The upper part of a drone's cage needs steadying from the body, but it must still give way when the drone bumps into something. One part on each side of the body does this, holding two ribs; 200 a year.

Measure from the drone's middle at waist level. On the body's side an M3 screw goes straight in from outside, through the part and into a brass insert, 62 mm up. Round it lies a rubber pad of 13 mm diameter with its face 43.7 mm from the middle. The two ribs stand in upright planes, 45 degrees to each side of that screw. Each is 3.2 mm thick and has a 2.4 mm hole, 65.9 mm out and 159.2 mm up, in an eye of 3.2 mm radius. The rib falls outward there by 26 degrees.

A scanner looks out between the ribs, so keep the part slender. Bumps come from any side, at up to 2 m/s with 2.3 kg.

The two rib holes lie about 47 mm out from the drone's middle, and 47 mm to each side of the body's screw. Eye and holes thus share nearly one upright plane, and the part is a nearly flat V: one eye below and two legs of about 108 mm.

The legs must bend, not break, and hide little from the scanner. They taper from 3.3 x 7 mm at the eye to 3.2 x 4 mm near the ribs. PA12 is tough and springy. The part is sintered lying on its side, so that the layers run along the legs and bending doesn't pull them apart.

Each leg widens through a 13 mm web into a fork of 10 mm diameter and 8 mm width, with a 3.4 mm slot for the rib. One 2.2 mm screw crosses it into a pilot, with a small boss for thread length. The eye is 13 mm across, like the pad, and 3.5 mm thick. Its strength in a bump is to be tested.

CAD program (FreeCAD, mm):

```python
"""V strut. Two springy legs from one eye on the fuselage's side to forks on the two nearest diagonal ribs."""

import math
import FreeCAD as App
import Part
from FreeCAD import Vector

X, Y, Z = Vector(1, 0, 0), Vector(0, 1, 0), Vector(0, 0, 1)
ALONG_X = App.Placement(Vector(), App.Rotation(Y, 90))
ALONG_Y = App.Placement(Vector(), App.Rotation(X, -90))
PILOT = 1.7
CLEAR_2 = 2.4
CLEAR_3 = 3.4
PLAY = 0.2  # between sintered pieces and what they hold
LEAD_IN = 0.4  # chamfer at the mouth of slots, forks and bores
RIB_R = 186.25
RIB_EYE = 3.2
RIB_T = 3.2
RIB_UPPER = [(RIB_R, 36), (168, 85), (100, 141), (17, 180.75)]  # the middle line is a chain of tangent arcs
RIB_SLOT = RIB_T + PLAY
CLIP_W = 8
SCREW_BOSS = (2.6, 2.1)  # radius and height: it gives a fork's cross screw two diameters of thread, and hides its tip
RIB_SEAT = 3.4  # from a fork's middle to the sunk seat of a rib's screw
STRUT_Z, STRUT_EYE, STRUT_T, BUFFER_T, STRUT_PAD_X = 62, 6.5, 3.5, 1.5, 42.2
STRUT_X = STRUT_PAD_X + BUFFER_T + STRUT_T / 2
STRUT_ALONG = 0.42  # where on the rib's last arc the strut's fork sits
STRUT_JAW, STRUT_FLARE = 5, (17, 13)  # radius of the fork; length and height of the web that blends a leg into it


def pos(x, y, z):
    return App.Placement(Vector(x, y, z), App.Rotation())


def turned(angle):
    return App.Placement(Vector(), App.Rotation(Z, angle))


def placed(shape, placement):
    return shape.transformed(placement.toMatrix())


def revolved(points):
    """A solid of revolution about z, from (radius, z) points."""
    corners = [Vector(r, 0, z) for r, z in points]
    return Part.Face(Part.makePolygon(corners + corners[:1])).revolve(Vector(), Z, 360)


def rounded_rectangle(length, width, radius, placement):
    """A centred wire with round corners, drawn in XY from the top of its left side, and then placed."""
    x, y = length / 2, width / 2
    edges, last = [], Vector(-x, y - radius, 0)
    for sx, sy, angle in ((-1, -1, 180), (1, -1, 270), (1, 1, 0), (-1, 1, 90)):
        centre = Vector(sx * (x - radius), sy * (y - radius), 0)
        start, middle, end = [
            centre + Vector(math.cos(math.radians(a)), math.sin(math.radians(a)), 0) * radius
            for a in (angle, angle + 45, angle + 90)
        ]
        edges.append(Part.LineSegment(last, start).toShape())
        edges.append(Part.Arc(start, middle, end).toShape())
        last = end
    return placed(Part.Wire(edges), placement)


def rib_arcs(knots, way):
    arcs, heading = [], way * math.pi / 2
    for start, end in zip(knots, knots[1:]):
        start, end = Vector(*start, 0), Vector(*end, 0)
        chord = end - start
        bow = math.atan2(chord.y, chord.x) - heading  # half the angle of the arc
        half = chord.Length / 2 / math.cos(bow / 2)
        middle = start + Vector(math.cos(heading + bow / 2), math.sin(heading + bow / 2), 0) * half
        arcs.append(Part.Arc(start, middle, end).toShape())
        heading += 2 * bow
    return arcs


last_arc = rib_arcs(RIB_UPPER, 1)[-1]
strut_param = last_arc.FirstParameter + STRUT_ALONG * (last_arc.LastParameter - last_arc.FirstParameter)
STRUT_AT = last_arc.valueAt(strut_param)
STRUT_SLOPE = math.degrees(math.asin(last_arc.tangentAt(strut_param).y))


def cross_hole(width):
    """Cutter for a thread-forming screw along z through a fork: clearance in the +z cheek, pilot in the other."""
    length = width + 3 * SCREW_BOSS[1]
    pilot = Part.makeCylinder(PILOT / 2, length, Vector(0, 0, -length / 2))
    clearance = Part.makeCylinder(CLEAR_2 / 2, width)
    head = Part.makeCylinder(2.3, 4, Vector(0, 0, width / 2))
    return pilot.multiFuse([clearance, head]).removeSplitter()


def screw_boss():
    height = CLIP_W / 2 + SCREW_BOSS[1]
    boss = Part.makeCylinder(SCREW_BOSS[0], height, Vector(0, 0, -height))
    return boss.makeFillet(0.6, [e for e in boss.Edges if e.CenterOfMass.z < -height + 0.01])


# x runs down along the rib
FORK = App.Placement(Vector(STRUT_AT.x, 0, STRUT_AT.y), App.Rotation(Y, STRUT_SLOPE))

eye, slot = Vector(STRUT_X, 0, STRUT_Z), RIB_SLOT

jaw = Part.makeCylinder(STRUT_JAW, CLIP_W, Vector(0, 0, -CLIP_W / 2))
jaw = jaw.makeFillet(1.5, [e for e in jaw.Edges if type(e.Curve) is Part.Circle])
mouth = [(STRUT_JAW - LEAD_IN, slot / 2), (STRUT_JAW + LEAD_IN, slot / 2 + 2 * LEAD_IN)]
jaw = jaw.cut(revolved([*[(r, -z) for r, z in mouth], *mouth[::-1]]))
jaw = placed(jaw, pos(0, 0, -1.2) * ALONG_Y)
jaw = jaw.fuse(placed(screw_boss(), ALONG_Y)).removeSplitter()

legs = []
for azimuth in (45, -45):
    fork = turned(azimuth) * FORK
    top = fork.multVec(Vector(0, 0, -4))
    across = App.Rotation(X, Y, top - eye, "ZXY")
    leg = Part.makeLoft(
        [
            rounded_rectangle(STRUT_T - 0.2, 7, 1.3, App.Placement(eye, across)),
            rounded_rectangle(3.2, 4, 1.3, App.Placement(top, across)),
        ],
        True,
    )
    web_foot = top + (eye - top).normalize() * STRUT_FLARE[1]
    web = Part.makeLoft(
        [
            rounded_rectangle(2.8, 2.6, 1, App.Placement(web_foot, fork.Rotation)),
            rounded_rectangle(STRUT_FLARE[0], 2.6, 1, App.Placement(top, fork.Rotation)),
        ],
        True,
    )
    leg = leg.fuse(web).removeSplitter()
    leg = leg.fuse(placed(jaw, fork)).removeSplitter()
    leg = leg.cut(placed(Part.makeBox(20, slot, 12, Vector(-10, -slot / 2, -RIB_EYE - PLAY)), fork))
    leg = leg.cut(placed(cross_hole(2 * RIB_SEAT), fork * ALONG_Y))
    legs.append(leg)

at_eye = pos(*eye) * ALONG_X
strut = placed(Part.makeCylinder(STRUT_EYE, STRUT_T, Vector(0, 0, -STRUT_T / 2)), at_eye)
for leg in legs:
    strut = strut.fuse(leg).removeSplitter()
strut = strut.cut(placed(Part.makeCylinder(CLEAR_3 / 2, 2 * STRUT_T, Vector(0, 0, -STRUT_T)), at_eye))

result = strut.removeSplitter()
Part.show(result)
```
